- Bottom end of a levelling foot under a floor-standing battery tower; it spreads the load on the floor.
- Datum: floor at z = 0, on the foot's axis.
- Above: a steel stem. The underside of its hexagonal collar (19 across flats) lies at z = 18. Below the collar, a knurled spigot of 11 diameter reaches down 9. The pad must stay on it for good.
- Below: a glued rubber disc, 49 diameter and 1.5 thick.
- Load: the tallest tower weighs about 3.2 kN. On an uneven floor two feet may carry it, so 1.6 kN each.
- Damp garage and outdoor floors, -10 to +50 °C.
- 80,000 a year.

The pad has to carry 1.6 kN and never part from its stem, so I mould it straight round the knurled spigot in glass-filled nylon. That saves a pressing step and fills the knurl. The collar's shoulder bears on the pad's flat top: about 313 - 95 = 218 mm², or 7 MPa, even if the spigot's end carries nothing.

The foot is 50 mm across, just over the rubber disc, and sweeps up in a concave curve to a 25 mm neck that supports the whole collar. A solid lump this size would sink and cool slowly. I core it from below, leaving a 3 mm outer wall, a hub round the spigot and six ribs about 2 mm thick between them. A separate core under the spigot leaves 3 mm of plastic there. All cores pull downward, and the rubber disc hides them.

CAD program (CadQuery, mm):

```python
"""Foot pad."""

from math import radians, tan
import cadquery as cq

WALL = 3
DRAFT = 1
FINE_DRAFT = 0.6
FOOT_PAD_D, FOOT_PAD_RIM, FOOT_PAD_H, FOOT_PAD_NECK, FOOT_PAD_COVE, FOOT_RIB_T, SOLE_T = 50, 10, 18, 25, 25, 2.4, 1.5
STEM_SPIGOT_D, STEM_SPIGOT_L = 11, 9


def turned(*profile):
    """A body of revolution about z, from (radius, z) corners."""
    return cq.Workplane("XZ").polyline(profile).close().revolve(360, (0, 0, 0), (0, 1, 0))


def peg(d, z0, z1, draft=0):
    """A round boss or core that has its full size at z0."""
    return turned((0, z0), (d / 2, z0), (d / 2 - abs(z1 - z0) * tan(radians(draft)), z1), (0, z1))


r, neck, hub = FOOT_PAD_D / 2, FOOT_PAD_NECK / 2, STEM_SPIGOT_D / 2 + WALL
floor = FOOT_PAD_H - STEM_SPIGOT_L

# cored from below between six ribs
pockets = turned(
    (hub - 0.3, SOLE_T),
    (r - WALL, SOLE_T),
    (r - WALL - 0.2, FOOT_PAD_RIM - 1.5),
    (neck + 1, FOOT_PAD_RIM + 2),
    (neck - 2, FOOT_PAD_H - WALL),
    (hub, FOOT_PAD_H - WALL),
)
rib = (
    cq.Workplane(cq.Plane(origin=(0, 0, FOOT_PAD_H), xDir=(1, 0, 0), normal=(0, 0, -1)))
    .rect(FOOT_PAD_D, FOOT_RIB_T)
    .extrude(FOOT_PAD_H, taper=FINE_DRAFT)
)
for angle in (0, 60, 120):
    pockets = pockets.cut(rib.rotate((0, 0, 0), (0, 0, 1), angle))

# The pad is moulded round the stem's knurled spigot
spigot = peg(STEM_SPIGOT_D, FOOT_PAD_H, floor).faces("<Z").edges().chamfer(1)

result = (
    cq.Workplane("XZ")
    .moveTo(neck, FOOT_PAD_H)
    .lineTo(0, FOOT_PAD_H)
    .lineTo(0, SOLE_T)
    .lineTo(r, SOLE_T)
    .lineTo(r - 0.2, FOOT_PAD_RIM + 1)
    .radiusArc((neck, FOOT_PAD_H), FOOT_PAD_COVE)
    .close()
    .revolve(360, (0, 0, 0), (0, 1, 0))
    .edges(cq.selectors.NearestToPointSelector((0, 0, FOOT_PAD_RIM + 1)))
    .fillet(2)
    .cut(pockets)
    .cut(spigot)
    .cut(peg(STEM_SPIGOT_D, SOLE_T, floor - WALL, DRAFT))
)
```
